Job: close the open side of a robot's wrist reducer, hold the reducer's housing to the forearm, and carry the outer bearing of its input shaft.

Distances run outward from the forearm's seat face, all on the joint's axis:
- forearm: six M3 threads on a 77 mm circle, the first at 0°; the seat's recess is 85 mm across;
- reducer housing: 70 mm outside, end face at 1.2 mm, eight M3 threads on a 64 mm circle, the first at 22.5°;
- ball bearing 5 × 11 × 5 mm, from 0 to 5 mm; its outer ring is held here;
- the forearm's plastic cover: its edge lies on this part's outer face, at 6 mm;
- a pulley's 6.5 mm nose reaches the bearing from outside, and its teeth start at 6.6 mm.

The housing's reaction is 16 N m at peak; the shaft turns at up to 6,000 rpm. The part is seen and touched. 1,000 a year.

Everything must fit within 6 mm, under the forearm's cover, and under the screw heads only 2.8 and 1.8 mm of metal can remain. That calls for steel: C45, turned from bar, drilled and notched on the mill, and nickel plated, as it stays in view.

The disc is 84 mm across and 6 mm thick, which leaves 0.6 mm to the pulley's teeth. A recess of 70 mm, 1.2 mm deep, centres it on the reducer's housing. The bearing is pressed into a seat 3.8 mm deep, behind a 1 mm lip whose 9 mm hole lets the pulley's nose through.

All the heads are sunk. On the 77 mm circle a round counterbore of 6.5 mm would leave a sliver of 0.25 mm at the rim, so those six are notches, open to the edge.

The part in OpenSCAD (millimetres):

```openscad
/*
J5 disc. It shuts the J5 reducer, and carries the sealed outer bearing of its input.

The joint's axis is x. The forearm's seat face lies at x = -38, and outward is -x; 0 degrees is at +y.
*/

$fn = 192;

eps = 0.01;

LEAD_IN = 0.5;
CLEAR = 3.4;        // M3
COUNTERBORE = 6.5;  // M3
FLAT_UNIT_D = 70;
FLAT_UNIT_PCD = 64;
MINI_D = 11;
MINI_LIP = 9;
FORK_R = 42;
outer = -44;
inner = -38;
DISC_PCD = 77;
DISC_GRIP = [2.8, 1.8];
DISC_LIP = 1;
DISC_PILOT = 1.2;
J5_SEAT_X = inner - DISC_PILOT;
MINI_SEAT = MINI_D - 0.01;
RIM_CHAMFER = 0.3;

// Stands a piece drawn along z on the joint's axis.
module on_x() {
    rotate([90, 0, 90]) children();
}

// Seats on a circle, at the angles listed.
module bolt_circle(x, pcd, angles) {
    for (a = angles)
        rotate(a) translate([pcd / 2, 0, x]) children();
}

// Clearance hole down through the grip, counterbored below it.
module screw_hole(grip, sink = 0) {
    translate([0, 0, -grip - eps])
        cylinder(d = CLEAR, h = grip + 2 * eps);
    if (sink > 0)
        translate([0, 0, -grip - sink])
            cylinder(d = COUNTERBORE, h = sink);
}

// A fitting bore with its lead-in.
module bore(d, depth) {
    translate([0, 0, -depth])
        cylinder(d = d, h = depth + eps);
    translate([0, 0, -LEAD_IN])
        cylinder(r1 = d / 2, r2 = d / 2 + LEAD_IN + eps, h = LEAD_IN + eps);
}

// Counterbore for an M3 head that lies open to the rim.
module notch(depth) {
    translate([0, 0, -depth]) {
        cylinder(d = COUNTERBORE, h = depth);
        translate([0, -COUNTERBORE / 2, 0])
            cube([8, COUNTERBORE, depth]);
    }
}

module blank() {
    rotate_extrude()
        polygon([
            [MINI_LIP / 2, outer],
            [FORK_R - RIM_CHAMFER, outer],
            [FORK_R, outer + RIM_CHAMFER],
            [FORK_R, inner],
            [MINI_LIP / 2, inner]
        ]);
}

module disc() {
    difference() {
        blank();

        // the housing's own chamfer leads it in
        translate([0, 0, J5_SEAT_X])
            cylinder(d = FLAT_UNIT_D, h = DISC_PILOT + eps);

        translate([0, 0, J5_SEAT_X])
            bore(MINI_SEAT, J5_SEAT_X - outer - DISC_LIP);

        bolt_circle(inner, DISC_PCD, [0 : 60 : 300]) {
            screw_hole(DISC_GRIP[0]);
            translate([0, 0, -DISC_GRIP[0]]) notch(4);
        }

        bolt_circle(J5_SEAT_X, FLAT_UNIT_PCD, [for (k = [0 : 7]) (k + 0.5) * 360 / 8])
            screw_hole(DISC_GRIP[1], 4);
    }
}

on_x() disc();
```
